Each tall leg of a conveyor stand is a hollow profile, 56 mm square with 6 mm corner radii, and its sawn top end stands beside the belt where people work. This part closes it, and also keeps loose clamping bars, 12 mm wide, from leaving the two slots that run out at the top 17 mm either side of the centre line. The profile offers two M6 threads, 20 mm either side of centre. It sees no more than the push of a bar when the stand is adjusted; 400 a year, dry indoors.

A flat plate covers the sawn edge and both slots at once, so a bar that slides up meets the cap and stays in. It matches the leg's outline, 56 square with 6 radii, and leaves no step to catch a sleeve.

It is laser cut from 5 mm 6061-T6, then drilled and countersunk in a jig, tumbled and anodised. A moulded cap would need a tool that 400 pieces a year hardly repay.

Two countersunk M6 screws go into the leg's threads, and their heads lie flush. The countersinks are 3.4 deep, so 5 of thickness leaves 1.6 of straight hole below them. They are 13.4 across and 20 from the centre, which leaves 1.3 of metal to the edge.

CAD program (CadQuery, mm):

```python
"""Leg cap."""

import cadquery as cq

PLATE = 5
CLEAR = {5: 5.5, 6: 6.6, 8: 9}
SUNK = 2.24  # a countersunk head, in diameters
LEG = 56
LEG_R = 6
PORTS = 20

LEG_PORTS = [(-PORTS, 0), (PORTS, 0)]

piece = (
    cq.Workplane("XY")
    .rect(LEG, LEG)
    .extrude(PLATE)
    .edges("|Z")
    .fillet(LEG_R)
    .faces(">Z")
    .workplane()
    .pushPoints(LEG_PORTS)
    .cskHole(CLEAR[6], SUNK * 6, 90)
)

result = piece
```
